The base carries a collaborative arm and houses its first drive. Datum: centre of the floor face, z up, x toward the cables.

- Table: four M8 bolts on a 170 mm circle at 45°; two 6 mm pins at y = ±87.
- Gear seat at z = 122.5: body 115 mm; twelve M5 screws on a 132 mm circle from 15°, reaching 9 mm in; 5 mm dowel at x = 66, 6 mm deep. The drive hangs 109 mm below.
- Green band round the top 36 mm: bore 144.25, lower end 149 mm across.
- Floor plate 158 × 3 mm on a 1 mm gasket, six M3 on a 147 mm circle from 30°.
- Cable box on a face at x = 82: M4 at y = ±44, z = 19 and y = ±34, z = 62.
- Socket frame 72 × 44 mm, centred at z = 32, seated 11 mm deep; inserts 29 × 39 mm at y = ±19; M3 at z = 26 and 38.
- Protective earth on the box's face: M4 stud at y = 4, z = 60.5, on bare metal; 8 mm hole for its wire at y = -15.5, z = 60.5.
- 484 N m, overturning or about z. IP67. 2,000 a year.

The base needs a stiff path from gear seat to table and a sealed room for the drive. I cast it in A356 in a permanent mould, age it to T6, machine the seats and paint it, with the seats and the earth stud's face masked.

The room narrows from 130 mm at the floor, with 1.5° draft, to the 115 mm gear pilot, so a steel core draws out downward. The neck is 143.95 mm wide, which leaves 3.5 mm of metal outside the M5 threads and a bond gap for the band.

The foot is 190 mm wide and flares up to the band's 149 mm. Each M8 bolt sits in a 20 mm pocket with its seat 27 mm above the floor. The arm can lean straight over any bolt; overturning by 484 N m then loads the opposite one with 484/0.170 = 2.8 kN.

Below, a two-step recess takes plate and gasket. The plate's rim lands on metal, which sets the gasket's squeeze. On the flat side, two windows behind the socket's pocket let its inserts through.

The part in FreeCAD (millimetres):

```python
"""Base. Cast, quenched and aged to T6."""

import math

import FreeCAD as App
import Part
from FreeCAD import Vector

J1_SEAT = 122.5  # above the floor; at each seat a gear's flange lies on its link
PITCH = {2: 0.4, 2.5: 0.45, 3: 0.5, 4: 0.7, 5: 0.8, 6: 1}
TAP_DRILL = {2: 1.6, 2.5: 2.05, 3: 2.5, 4: 3.3, 5: 4.2, 6: 5}
CLEARANCE = {2: 2.4, 2.5: 2.9, 3: 3.4, 4: 4.5, 5: 5.5, 6: 6.6, 8: 9}
DRILL_POINT = 140
LEAD_IN = 0.5  # chamfer on pilots, seats and shaft ends
BOND_PLAY = 0.05  # room for adhesive in a round seat
GASKET_GAP = 1  # a gasket's thickness as squeezed; a stop or a land sets it


class Bolts:
    """A circle of socket screws: thread, length, number of places, circle, and the angle of the first."""

    def __init__(self, m, length, count, circle, start=0):
        self.m, self.length, self.count, self.circle, self.start = m, length, count, circle, start

    @property
    def points(self):
        return [polar(self.circle / 2, self.start + 360 * k / self.count) for k in range(self.count)]


def polar(radius, angle):
    return radius * math.cos(math.radians(angle)), radius * math.sin(math.radians(angle))


EARTH_STUD = Bolts(4, 8, 1, 0)
LUG_T = 1.5
STUD_THREAD = EARTH_STUD.length - LUG_T + 1.5
SPOT_FACE = 1

# strain wave gear of size 32
FLANGE_T, BODY_D, SEAT_T = 11, 115, 18
FLANGE_BOLTS = Bolts(5, 20, 12, 132, 15)
DOWEL_D = 5
DOWEL_LENGTH = 2 * DOWEL_D + 2


def both_sides(*points):
    return tuple((u, side * v) for u, v in points for side in ((1, -1) if v else (1,)))


RING_WALL = 2.5
RING_SMALL, RING_LENGTH = 74.5, 36  # the green ring's radius at its small end, and its length
RING_NECK = RING_SMALL - RING_WALL - BOND_PLAY / 2
FOOT_D, FOOT_H = 190, 26.5
FLARE = (80, 52)  # radius and height of the flare's middle
FOOT_BOLTS = Bolts(8, 40, 4, 170, 45)
BOLT_POCKET, BOLT_SPOT, BOLT_SEAT = 20, 17, 27  # a spot face for the washer in each pocket's floor
FOOT_PINS, FOOT_PIN_D, FOOT_PIN_DEPTH = both_sides((0, 87)), 6, 10  # reamed H7, for two locating pins in the bench
BASE_BORE, BASE_DRAFT = 130, 1.5  # at the floor
RING_Z = J1_SEAT - RING_LENGTH
BASE_PLATE_D, BASE_PLATE_T, BASE_RECESS = 158, 3, 4.2
BASE_PLATE_BOLTS = Bolts(3, 10, 6, 147, 30)
BASE_LAND = 155.5  # outside this circle the plate lies on the casting
PAD_X = 82  # face that carries the connector box
BOX_W = 84
BOX_TOP = 70
BOX_R = 7
BOX_SCREWS = both_sides((19, 44), (62, 34))  # height, and to the side
BOX_SCREW, BOX_SCREW_LENGTH, BOX_SEAT = 4, 30, 22
SOCKET_Z, SOCKET_SINK, SOCKET_R = 32, 11, 5  # a plug that is fast in the box mates with a socket in the base as the box goes on
INSERT, INSERT_WALL = (36, 26), 1.5  # high, wide; one behind each gland: motors and brakes on the -y side, signals on the other
SOCKET_FRAME = (44, 72)
SOCKET_SCREWS = [(SOCKET_Z + side * 6, 0) for side in (1, -1)]
SOCKET_BOLTS = Bolts(3, 8, 2, 0)
WINDOW_DEPTH = 30
BASE_STUD, EARTH_HOLE, EARTH_HOLE_D = (60.5, -4), (60.5, 15.5), 8  # on the pad, and the way to it from the socket's back
GLAND_Y = 19

FLOOR = App.Placement()


def turn(profile):
    """Revolves an outline of (radius, height) about the z axis."""
    points = [Vector(r, 0, h) for r, h in profile]
    face = Part.Face(Part.makePolygon(points + points[:1]))
    return face.revolve(Vector(0, 0, 0), Vector(0, 0, 1), 360)


def drill(points, profile, plane=FLOOR):
    """Tools for a hole of that (radius, height) outline at each point of the plane."""
    tool = turn([(0, profile[0][1]), *profile, *([(0, profile[-1][1])] if profile[-1][0] else [])])
    return [tool.transformed((plane * App.Placement(Vector(u, v, 0), App.Rotation())).toMatrix()) for u, v in points]


def drill_depth(m, depth):
    """Full-diameter depth of the tap drill under a blind thread."""
    return depth + math.ceil(4 * PITCH[m] + 1) / 2


def blind(d, mouth, depth, way=-1):
    return [(d / 2, mouth), (d / 2, mouth + way * depth), (0, mouth + way * (depth + d / 2 / math.tan(math.radians(DRILL_POINT / 2))))]


def tapped(m, mouth, depth, way=-1):
    return [(m / 2, mouth), (m / 2, mouth + way * depth), (TAP_DRILL[m] / 2, mouth + way * depth), *blind(TAP_DRILL[m], mouth, drill_depth(m, depth), way)[1:]]


def reamed(d, mouth, depth, way=-1):
    return [(d / 2, mouth), (d / 2, mouth + way * depth), *blind(d - 0.2, mouth + way * depth, 1, way)]


def through(d, low, high):
    return [(d / 2, low), (d / 2, high)]


def sunk(m, bore, mouth, seat, end):
    return [(bore / 2, mouth), (bore / 2, seat), (CLEARANCE[m] / 2, seat), (CLEARANCE[m] / 2, end)]


def thread_depth(bolts, grip):
    return bolts.length - grip + 1


def box_pad():
    half = BOX_W / 2
    flare = (BOX_TOP - FOOT_H + 5) * math.tan(math.radians(BASE_DRAFT))
    outline = [(-half - flare, FOOT_H - 5), (half + flare, FOOT_H - 5), (half, BOX_TOP), (-half, BOX_TOP)]
    points = [Vector(40, y, z) for y, z in outline]
    pad = Part.Face(Part.makePolygon(points + points[:1])).extrude(Vector(PAD_X - 35, 0, 0))
    corners = [e for e in pad.Edges if e.CenterOfMass.z > BOX_TOP - 0.1 and abs(e.CenterOfMass.y) > 1]
    return pad.makeFillet(BOX_R, corners)


def base_hollow():
    """The cast room, and above it the pilot bore for the gear's body."""
    lean, seat, pilot = math.tan(math.radians(BASE_DRAFT)), J1_SEAT - SEAT_T, BODY_D / 2
    bore = BASE_BORE / 2 - seat * lean
    return turn([
        (0, 0), (BASE_BORE / 2, 0), (bore + 3 * lean, seat - 3), (bore - 3, seat), (pilot, seat),
        (pilot, J1_SEAT - 2 * LEAD_IN), (pilot + 2 * LEAD_IN, J1_SEAT), (0, J1_SEAT),
    ])


def base_body():
    """Foot, flare, neck and the pad for the connector box."""
    lean = math.tan(math.radians(BASE_DRAFT))
    rim = Vector(FOOT_D / 2 - FOOT_H * lean / 2, 0, FOOT_H)
    shoulder = Vector(RING_SMALL, 0, RING_Z)
    flare = Part.Arc(rim, Vector(FLARE[0], 0, FLARE[1]), shoulder).toShape()
    rest = Part.makePolygon([
        shoulder, Vector(RING_NECK, 0, RING_Z), Vector(RING_NECK, 0, J1_SEAT), Vector(0, 0, J1_SEAT),
        Vector(0, 0, 0), Vector(FOOT_D / 2, 0, 0), rim,
    ])
    body = Part.Face(Part.Wire([flare, *rest.Edges])).revolve(Vector(0, 0, 0), Vector(0, 0, 1), 360)
    body = body.fuse(box_pad()).removeSplitter()
    body = body.cut(Part.makeBox(FOOT_D, FOOT_D + 20, J1_SEAT + 20, Vector(PAD_X, -FOOT_D / 2 - 10, -10)))
    return body.cut(base_hollow())


PAD = App.Placement(Vector(PAD_X, 0, 0), App.Rotation(Vector(1, 0, 1), 180))  # x is the height
GEAR = App.Placement(Vector(0, 0, J1_SEAT), App.Rotation(Vector(0, 0, 1), -90))


def socket_pocket(size, depth, play, at=(SOCKET_Z, 0)):
    """A pocket with round corners, sunk into the pad."""
    high, wide = size[0] + 2 * play, size[1] + 2 * play
    block = Part.makeBox(high, wide, depth, Vector(at[0] - high / 2, at[1] - wide / 2, -depth))
    block = block.makeFillet(SOCKET_R, [e for e in block.Edges if e.BoundBox.ZLength > depth / 2])
    return block.transformed(PAD.toMatrix())


INSERTS = both_sides((SOCKET_Z, GLAND_Y))
WINDOW_PLAY, FRAME_PLAY = INSERT_WALL + 0.5, 0.5

part = base_body()
part = part.cut(socket_pocket(SOCKET_FRAME, SOCKET_SINK, FRAME_PLAY))
part = part.cut([socket_pocket(INSERT, WINDOW_DEPTH, WINDOW_PLAY, at) for at in INSERTS])
part = part.cut(drill(SOCKET_SCREWS, through(SOCKET_BOLTS.m, -WINDOW_DEPTH, 0), PAD))
part = part.cut(drill([BASE_STUD], tapped(EARTH_STUD.m, 0, STUD_THREAD), PAD))
part = part.cut(drill([EARTH_HOLE], through(EARTH_HOLE_D, -WINDOW_DEPTH, 0), PAD))
part = part.cut(drill(BOX_SCREWS, tapped(BOX_SCREW, 0, BOX_SCREW_LENGTH - BOX_SEAT - GASKET_GAP + 1), PAD))

# threads and the dowel's hole for the gear's flange
part = part.cut(drill(FLANGE_BOLTS.points, tapped(FLANGE_BOLTS.m, 0, thread_depth(FLANGE_BOLTS, FLANGE_T)), GEAR))
part = part.cut(drill([polar(FLANGE_BOLTS.circle / 2, 90)], reamed(DOWEL_D, 0, DOWEL_LENGTH / 2), GEAR))

part = part.cut(drill(FOOT_BOLTS.points, [*through(BOLT_POCKET, RING_Z, BOLT_SEAT + SPOT_FACE), *sunk(FOOT_BOLTS.m, BOLT_SPOT, BOLT_SEAT + SPOT_FACE, BOLT_SEAT, 0)]))
part = part.cut(drill(FOOT_PINS, reamed(FOOT_PIN_D, 0, FOOT_PIN_DEPTH, 1)))
part = part.cut(Part.makeCylinder((BASE_PLATE_D + 0.6) / 2, BASE_RECESS - GASKET_GAP))
part = part.cut(Part.makeCylinder(BASE_LAND / 2, BASE_RECESS))
part = part.cut(drill(BASE_PLATE_BOLTS.points, tapped(BASE_PLATE_BOLTS.m, BASE_RECESS, thread_depth(BASE_PLATE_BOLTS, BASE_PLATE_T + GASKET_GAP), 1)))

result = part.removeSplitter()
Part.show(result)
```
